Design the housing that keeps fingers off a 220 V servo drive in a 40 C cabinet. Datum: front lower left corner; x right, y back, z up, mm.

It slides on from the front over a chassis: plate at x 9 to 13, front edge at y 5, lower and upper edges at z 5 and 126 (upper edge at 160 behind y 16); back plate from y 131 to 135; heat sink left of x 18.5 behind y 77. Barbs 10 wide at z 27.5 and 137.5 catch at y 133.2 (right, tip x 41.1) and 75.2 (left, tip x 1.4).

Front sockets, centre (x, z), width x height: D-sub 25.9,98.3, 12.5 x 53 (a flange that stays behind the front wall, at y 2.4; only the D and its jack posts pass through, to y -3.7); encoder 25.5,61, 13.2 x 7.4; terminal 25.4,30, 8.6 x 42, with a rib 1.8 proud and 22 high on its right and two keys 1.3 proud and 2.2 high on its left, at z 16.5 and 43.5. A 2 mm charge lamp shows at 34.3,40.5. Two M4 earth screws with heads of 8 go in from below at x 8, y 30 and 42. Under a hinged cover (2 mm pins at y 6.5, z 162.2): digits 21,154, 31 x 10; four 3.5 keys, z 143, x 9 to 33; USB 21,135.6, 7.7 x 3.9. The cover's cheeks are 1.5 thick; a nub 0.5 high in each, at z 133.4 to 135.4, clicks in behind a spring arm of the housing. Its pull tab sits at x 12.2, at the lower edge. Network sockets face up at z 161.8, mouths within x 20.1 to 29.1, y 19.6 to 47.

Room: 50 wide, 200 high. Yearly need: 20,000.

One shell that slides on leaves no seam at the front and needs no screws. I mould it in PC-ABS V0, which is tough and flame-retardant, as mains parts lie inside.

It measures 42 x 165 x 135 mm. The long core needs draft, so the side walls grow from about 1.5 mm at the rear to 2.8 mm near the front. The rear left corner is left open for the heat sink.

Four windows snap over the chassis' barbs. The two on the right sit in tabs 14 mm wide, slit 10 mm deep so that they can bend. Ribs 12 mm long inside the front wall take the plate's faces and edges with 0.15 mm of play and have lead-ins, so the shell is centred before the sockets reach their openings.

The upper front is sunk 3.7 mm for the hinged cover, with 0.5 mm of play round digits, keys and USB socket. Rows of 2.4 mm slots at top and bottom let air rise through, and eight of 3 mm open the right side.

CAD program (build123d, mm):

```python
"""Case."""

from functools import cache
from math import cos, radians, tan
from build123d import *

CORD = 1
GROOVE_DEPTH = 0.8
WIDTH, DEPTH, HEIGHT = 42, 135, 165
EDGE_R, FRONT_R = 1.5, 1
FRONT_WALL, REAR_WALL, CASE_DRAFT = 2.2, 1.55, 0.55  # the walls thicken toward the front
SINK_X, SINK_Y = 18.5, 77  # the corner that the heat sink takes
PANEL_Y, PANEL_Z, PANEL_WALL = 3.7, 131, 2  # the sunk panel under the display cover
HINGE_R = 2.8
HINGE_Y, HINGE_Z = PANEL_Y + HINGE_R, HEIGHT - HINGE_R
LID_T = 1.5
LID_CHEEK_Y = 5
LID_PLAY = 0.2
HINGE_PIN_D, HINGE_PIN_L, HINGE_PIN_X, HINGE_PIN_GRIP = 2, 8, 0.2, 0.01  # two pins whose knurls bite into the case
FRICTION_SEAT = HINGE_PIN_D + 2 * CORD + 0.2, GROOVE_DEPTH - LID_PLAY  # an O-ring on each pin brakes the cover
ARM_T = 1.2
ARM_Y = (3, 4.2)
ARM_Z = (133.2, 142)
ARM_SLIT = 0.8
TAB_AT = (12.2, 134)
FINGER_NOTCH = (11.5, 3.2, 1.8)
SIDE_VENTS, SIDE_VENT, SIDE_VENT_PITCH, SIDE_VENT_AT = 8, (3, 12), 5.85, (39.8, 153.5)
VENT_W, VENT_PITCH = 2.4, 6
TOP_VENTS = [(3.2, 9.2, 16.5, 10), (22.5, 31.5, 69, 8), (34.2, 38.8, 21, 16)]  # x from, x to, first y, count
BOTTOM_VENTS = [(3.2, 8.2, 58.5, 3), (22.5, 29.5, 21, 17), (32, 38.8, 21, 17)]
PORT_WINDOW = (16, 31.5, 18.5, 48)
KNOCKOUT, KNOCKOUT_SLIT = (19, 33, 51, 64.5), 1
GROOVES, GROOVE_Y, GROOVE_STEP, GROOVE_INSET, GROOVE_RISE, GROOVE_SLOPE, GROOVE_SIZE = 5, 95, 7, 16.6, 2.1, 12.5, (1.2, 0.4)
LABEL_AT, LABEL_SIZE, LABEL_R, LABEL_T = (49.3, 83), (64, 90), 1.5, 0.2
SNAPS_Z = (27.5, 137.5)
SNAP_TAB_W = 14
SNAP_SLIT = 1
SNAP_ARM = 10
BARB_W = 10
CATCH_PLAY = 0.2
SKIRT_Z = 10  # the side wall covers the back plate's edge from this far from each end
RIGHT_CATCH_Y, LEFT_CATCH_Y = 133.2, 75.2
GUIDES_Z, GUIDE_T, GUIDE_L, GUIDE_PLAY, GUIDE_LEAD_IN = (67, 112), 1.4, 12, 0.15, (0.9, 2)  # they centre the case before the sockets reach their windows
PLATE_X0 = 9
PLATE_X1 = 13
PLATE_INSET = 5
PLATE_STEP = (16, 126)
BACK_T = 4
BACK_DRAFT = 1.1
EARTH_WINDOW = (3.2, 12.8, 17, 55)
BOARD_T, POWER_X, STANDOFF_L = 1.6, 19.5, 11
CONTROL_X = POWER_X + BOARD_T + STANDOFF_L
TERMINAL_AT = (8.5, 30)
TERMINAL_SIZE = (12, 42, 8.6)
TERMINAL_RIB = (22, 1.8)
TERMINAL_KEYS, TERMINAL_KEY = (-13.5, 13.5), (2.2, 1.3)
LAMP_AT, LAMP_X, LAMP_D = (17, 40.5), 34.3, 2
DSUB_AT = (2.8, 98.3)
DSUB_SIZE = (53, 12.5)
ENCODER_PORT_AT, ENCODER_PORT_SIZE = (-0.8, 61), (17, 7.4, 13.2)  # IEEE 1394, six pins
WINDOW_PLAY = 0.5
DIGITS_AT = (21, 154)
DIGITS_SIZE = (31, 10, 6)
KEYS, KEY_STEM_D, USB_AT, USB_SIZE = [(9 + 8 * k, 143) for k in range(4)], 3.5, (21, 135.6), (7.7, 3.9, 6.3)  # mini-B; an overmould of 10.6 x 8.5 clears ledge and keys
ON_BASE = (Align.CENTER, Align.CENTER, Align.MIN)
CUT = Mode.SUBTRACT


def slope(degrees):
    return tan(radians(degrees))


def block(x0, x1, y0, y1, z0, z1, mode=Mode.ADD):
    """A box between limits."""
    with Locations((x0, y0, z0)):
        Box(x1 - x0, y1 - y0, z1 - z0, align=Align.MIN, mode=mode)


def rod(d, z0, z1, mode=Mode.ADD):
    """A cylinder along z at each of the current locations."""
    with Locations((0, 0, z0)):
        Cylinder(d / 2, z1 - z0, align=ON_BASE, mode=mode)


def outline(points, plane=Plane.XY):
    """A closed sketch through corners (x, y) or (x, y, radius)."""
    corners = [Vector(p[:2]) for p in points]
    if sum(a.cross(b).Z for a, b in zip(corners, corners[1:] + corners[:1])) < 0:
        corners.reverse()
    with BuildSketch(plane) as sketch:
        Polygon(*corners, align=None)
        for x, y, radius in (p for p in points if len(p) == 3):
            fillet(sketch.vertices().sort_by_distance((x, y, 0))[0], radius)
    return sketch.sketch


def rectangle(x0, x1, y0, y1, radius=0, plane=Plane.XY):
    return outline([(x, y, radius) if radius else (x, y) for x, y in ((x0, y0), (x1, y0), (x1, y1), (x0, y1))], plane)


def side(x):
    """A drive plane that looks to the right; its x and y are the drive's y and z."""
    return Plane.YZ.offset(x)


def left_side(x):
    """A drive plane that looks to the left; its x and y are the drive's z and y."""
    return Plane((x, 0, 0), x_dir=(0, 0, 1), z_dir=(-1, 0, 0))


def front(y):
    """A drive plane that looks to the front; its x and y are the drive's x and z."""
    return Plane.XZ.offset(-y)


def back_face_y(x):
    """The drafted front of the chassis' back plate."""
    return DEPTH - BACK_T + abs(x - PLATE_X1) * slope(BACK_DRAFT)


@cache
def case_room():
    """The inside of the case, open to the rear."""
    rear, wall = DEPTH + 5, REAR_WALL - (5 + BACK_T) * slope(CASE_DRAFT)
    with BuildPart() as room:
        extrude(rectangle(wall, WIDTH - wall, wall, HEIGHT - wall, 1.6, front(rear)), rear - FRONT_WALL, taper=CASE_DRAFT)
        step = PANEL_Z - FRONT_WALL
        extrude(outline([(0, step), (PANEL_Y + PANEL_WALL, step + 0.1), (PANEL_Y + PANEL_WALL, HEIGHT), (0, HEIGHT)], side(0)), WIDTH, mode=CUT)
        boss = HINGE_PIN_X + HINGE_PIN_L + 1
        for x in (0, WIDTH - boss):  # bosses for the hinge pins
            block(x, x + boss, 0, HINGE_Y + HINGE_R, HEIGHT - 2 * HINGE_R, HEIGHT, CUT)
        for x in (0, WIDTH - 3.2):  # backing behind the notches for the cover's ears
            block(x, x + 3.2, 0, HINGE_Y + HINGE_R + 1.7, HEIGHT - 10, HEIGHT, CUT)
    return room.part


@cache
def case_rear():
    """What the case leaves open for the heat sink and the back plate."""
    with BuildPart() as rear:
        block(0, SINK_X, SINK_Y, DEPTH, 0, HEIGHT)
        for z in (0, HEIGHT - SKIRT_Z):
            extrude(outline([(SINK_X, back_face_y(SINK_X)), (WIDTH, back_face_y(WIDTH)), (WIDTH, DEPTH), (SINK_X, DEPTH)], Plane.XY.offset(z)), SKIRT_Z)
    return rear.part


def cheek_corners(play):
    """The display cover's side, as (y, z), with its ear round the hinge."""
    r = HINGE_R + play
    return [(-play, PANEL_Z + LID_PLAY - play), (LID_CHEEK_Y, PANEL_Z + LID_PLAY - play), (LID_CHEEK_Y, HINGE_Z - 2 * r), (HINGE_Y + r, HINGE_Z - 0.6 * r, r - 0.1),
            (HINGE_Y + r, HEIGHT + play, r - 0.1) if not play else (HINGE_Y + r, HEIGHT + play), (-play, HEIGHT + play)]


def groove_corners(k):
    """One of the side's chevron grooves, as (y, z)."""
    y, inset, half = GROOVE_Y + k * GROOVE_STEP, GROOVE_INSET - k * GROOVE_RISE, GROOVE_SIZE[0] / 2
    rise, skew = slope(GROOVE_SLOPE), half / cos(radians(GROOVE_SLOPE))
    low_end = y - (inset - 2.5) / rise
    high_end = max(low_end, 63) if k == 0 else low_end  # the first stops short of the vents
    low = lambda at, off: (at, inset - (y - at) * rise + off)
    high = lambda at, off: (at, HEIGHT - low(at, off)[1])
    return [low(low_end, -skew), low(y + half, -skew), high(y + half, -skew), high(high_end, -skew), high(high_end, skew), high(y - half, skew), low(y - half, skew), low(low_end, skew)]


def both_sides(points):
    """Corners (x, y) at the drive's left side, and their twins at the right."""
    return [points, [(WIDTH - x, y) for x, y in points]]


def guide(edge, way, reach, at, upright):
    """A rib on the front wall that meets an edge of the chassis' plate, with a lead-in. Across is x, or z if it is upright."""
    near, tip, (wide, long) = edge + way * GUIDE_PLAY, FRONT_WALL + GUIDE_L, GUIDE_LEAD_IN
    across, along = sorted((near, edge + way * reach)), (at - GUIDE_T / 2, at + GUIDE_T / 2)
    lead_in = [(near, tip - long), (near + way * wide, tip), (near, tip)]
    with BuildPart() as rib:
        extrude(rectangle(*((*across, *along) if upright else (*along, *across)), 0, Plane((0, FRONT_WALL, 0), x_dir=(0, 0, 1), z_dir=(0, 1, 0))), GUIDE_L, taper=CASE_DRAFT)
        extrude(outline(lead_in, left_side(at) if upright else Plane.XY.offset(at)), GUIDE_T, both=True, mode=CUT)
    return rib.part


def finger_notch():
    width, height, depth = FINGER_NOTCH
    left, right, low = TAB_AT[0] - width / 2, TAB_AT[0] + width / 2, PANEL_Z - height
    with BuildPart() as notch:
        extrude(outline([(0, low), (depth, PANEL_Z), (0, PANEL_Z)], side(left)), width)
        extrude(outline([(left, low, height - 0.2), (right, low, height - 0.2), (right, PANEL_Z), (left, PANEL_Z)], front(depth)), depth, mode=Mode.INTERSECT)
    return notch.part


board_face = POWER_X + BOARD_T
with BuildPart() as case:
    extrude(rectangle(0, WIDTH, 0, HEIGHT, EDGE_R, front(DEPTH)), DEPTH)
    fillet(case.edges().group_by(Axis.Y)[0], FRONT_R)
    # the sunk panel, and the notches and pin holes for the display cover
    extrude(outline([(-1, PANEL_Z), (PANEL_Y, PANEL_Z), (PANEL_Y, HEIGHT, HINGE_R), (HINGE_Y + 1, HEIGHT), (HINGE_Y + 1, HEIGHT + 1), (-1, HEIGHT + 1)], side(0)), WIDTH, mode=CUT)
    notch = LID_T + LID_PLAY
    for x in (0, WIDTH - notch):
        extrude(outline(cheek_corners(LID_PLAY), side(x)), notch, mode=CUT)
    with Locations(side(0)), Locations((HINGE_Y, HINGE_Z)):
        rod(HINGE_PIN_D - HINGE_PIN_GRIP, 0, HINGE_PIN_X + HINGE_PIN_L, CUT)
        rod(HINGE_PIN_D - HINGE_PIN_GRIP, WIDTH - HINGE_PIN_X - HINGE_PIN_L, WIDTH, CUT)
        rod(FRICTION_SEAT[0], 0, notch + FRICTION_SEAT[1], CUT)
        rod(FRICTION_SEAT[0], WIDTH - notch - FRICTION_SEAT[1], WIDTH, CUT)
    add(finger_notch(), mode=CUT)
    add(case_room(), mode=CUT)
    add(case_rear(), mode=CUT)
    # the cover's spring arms, each in a pocket at the panel's edge
    (y0, y1), (z0, z1), inside, back = ARM_Y, ARM_Z, notch + ARM_T, PANEL_Y + PANEL_WALL
    pocket = [(notch, PANEL_Y), (inside + ARM_SLIT, PANEL_Y), (inside + ARM_SLIT, back), (inside, back), (inside, LID_CHEEK_Y), (notch, LID_CHEEK_Y)]
    arm = [(notch + 0.35, y0), (inside, y0), (inside, y1), (notch, y1), (notch, y0 + 0.6)]
    for room, section in zip(both_sides(pocket), both_sides(arm)):
        extrude(outline(room, Plane.XY.offset(z0 - ARM_SLIT)), z1 - z0 + ARM_SLIT, mode=CUT)
        extrude(outline(section, Plane.XY.offset(z0)), z1 - z0 + 2)
    # catches for the chassis
    for z in SNAPS_Z:
        block(WIDTH - 3, WIDTH, RIGHT_CATCH_Y - 2.2, RIGHT_CATCH_Y + CATCH_PLAY, z - BARB_W / 2 - 0.4, z + BARB_W / 2 + 0.4, CUT)
        block(0, 3, LEFT_CATCH_Y - 2.2, LEFT_CATCH_Y + CATCH_PLAY, z - BARB_W / 2 - 0.4, z + BARB_W / 2 + 0.4, CUT)
        for edge in (z - SNAP_TAB_W / 2 - SNAP_SLIT, z + SNAP_TAB_W / 2):
            block(WIDTH - 3, WIDTH, DEPTH - SNAP_ARM, DEPTH, edge, edge + SNAP_SLIT, CUT)
    # inside: guides for both faces and both edges of the chassis' plate
    for z in GUIDES_Z:
        add([guide(PLATE_X0, -1, 7, z, False), guide(PLATE_X1, 1, 4, z, False)])
    add([guide(edge, way, 3.4, PLATE_X1 - GUIDE_T, True) for edge, way in ((PLATE_INSET, -1), (PLATE_STEP[1], 1))])
    # front windows
    with BuildSketch(front(PANEL_Y + PANEL_WALL)):
        with Locations(DIGITS_AT):
            Rectangle(DIGITS_SIZE[0] + 2 * WINDOW_PLAY, DIGITS_SIZE[1] + 2 * WINDOW_PLAY)
        with Locations(*KEYS):
            Circle(KEY_STEM_D / 2 + WINDOW_PLAY)
        with Locations(USB_AT):
            Rectangle(USB_SIZE[0] + 2 * WINDOW_PLAY, USB_SIZE[1] + 2 * WINDOW_PLAY)
    extrude(amount=PANEL_WALL, mode=CUT)
    with BuildSketch(front(FRONT_WALL)):
        with Locations((CONTROL_X - DSUB_SIZE[1] / 2, DSUB_AT[1])):
            Rectangle(DSUB_SIZE[1] - 0.5, DSUB_SIZE[0] + 1)
        with Locations((CONTROL_X - ENCODER_PORT_SIZE[2] / 2, ENCODER_PORT_AT[1])):
            Rectangle(ENCODER_PORT_SIZE[2] + 2, ENCODER_PORT_SIZE[1] + 1.2)
            Rectangle(ENCODER_PORT_SIZE[2] + 7, 5.2)  # for the plug's latches
        with Locations((board_face + TERMINAL_SIZE[2] / 2, TERMINAL_AT[1])):
            Rectangle(TERMINAL_SIZE[2] + 1, TERMINAL_SIZE[1] + 1)
        with Locations((board_face + TERMINAL_SIZE[2], TERMINAL_AT[1])):
            Rectangle(2 * TERMINAL_RIB[1] + 0.8, TERMINAL_RIB[0] + 1)
        with Locations(*[(board_face, TERMINAL_AT[1] + z) for z in TERMINAL_KEYS]):
            Rectangle(2 * (TERMINAL_KEY[1] + WINDOW_PLAY), TERMINAL_KEY[0] + 2 * WINDOW_PLAY)
        with Locations((LAMP_X, LAMP_AT[1])):
            Circle(LAMP_D / 2 + 0.4)
    extrude(amount=FRONT_WALL, mode=CUT)
    # top and bottom
    for z, rows in ((HEIGHT - 3, TOP_VENTS), (0, BOTTOM_VENTS)):
        with BuildSketch(Plane.XY.offset(z)):
            for x0, x1, y, count in rows:
                with Locations((x0, y - VENT_W / 2)), GridLocations(0, VENT_PITCH, 1, count, align=Align.MIN):
                    Rectangle(x1 - x0, VENT_W, align=Align.MIN)
        extrude(amount=3, mode=CUT)
    block(*PORT_WINDOW, HEIGHT - 3, HEIGHT, CUT)
    block(*EARTH_WINDOW, 0, 3, CUT)
    x0, x1, y0, y1 = KNOCKOUT
    block(x0, x1, y0, y1, HEIGHT - 0.3, HEIGHT, CUT)
    for x in (x0, x1 - KNOCKOUT_SLIT):
        block(x, x + KNOCKOUT_SLIT, y0, y1, HEIGHT - 3, HEIGHT, CUT)
    # right side
    with BuildSketch(side(WIDTH)):
        with Locations(SIDE_VENT_AT), GridLocations(SIDE_VENT_PITCH, 0, SIDE_VENTS, 1):
            Rectangle(*SIDE_VENT)
    extrude(amount=-3, mode=CUT)
    for k in range(GROOVES):
        extrude(outline(groove_corners(k), side(WIDTH)), -GROOVE_SIZE[1], mode=CUT)
    with BuildSketch(side(WIDTH)):
        with Locations(LABEL_AT):
            RectangleRounded(LABEL_SIZE[0] + 1, LABEL_SIZE[1] + 1, LABEL_R + 0.5)
    extrude(amount=-LABEL_T, mode=CUT)

result = case.part
```
